Cartons of up to 15 kg and 285 mm wide ride on driven conveyor rollers set 76 mm apart. This is the shell of one roller. A hub is pressed into each end: its plug is 38.78 mm in diameter and 12 mm long, and behind the plug a shoulder of 41 mm diameter rests on the shell's end. The shoulders are 542 mm apart. The shell turns at about 115 rpm in a dry hall with card dust and has to carry the drive from one hub. Each conveyor has 18 rollers, so 360 shells a year.

A single roller may briefly carry a whole carton, 147 N. On a steel tube 41.275 mm across with a 1.5 mm wall that bends the middle by less than 0.1 mm, at about 11 N/mm², so a heavier wall would only add mass to be driven.

The tube's own bore is about 38.3 mm and not accurate enough for a press fit. Each end is therefore turned out to 38.7 mm, which grips the hub's plug with 0.08 mm of interference and leaves 1.3 mm of wall. The seats are 13 mm deep, 1 mm more than the plug, so the hub's shoulder meets the tube's end before the plug bottoms. The press fit alone carries the drive. The tube is zinc plated against wear and rust, with the seats masked to keep their size.

The part in OpenSCAD (millimetres):

```openscad
// Roller tube.

$fn = 96;

ROLLER = 41.275;
ROLLER_WALL = 1.5;
ROLLER_L = 578;
TUBE_SEAT = 38.7;
TUBE_SEAT_L = 13;
PLAIN_HUB_L = 4;
DRIVE_HUB_L = 32;

ROLLER_TUBE_L = ROLLER_L - DRIVE_HUB_L - PLAIN_HUB_L;

eps = 0.01;

module disc(d, z0, z1) {
    translate([0, 0, z0])
        cylinder(d = d, h = z1 - z0);
}

difference() {
    disc(ROLLER, 0, ROLLER_TUBE_L);
    disc(ROLLER - 2 * ROLLER_WALL, -eps, ROLLER_TUBE_L + eps);
    disc(TUBE_SEAT, -eps, TUBE_SEAT_L);
    disc(TUBE_SEAT, ROLLER_TUBE_L - TUBE_SEAT_L, ROLLER_TUBE_L + eps);
}
```
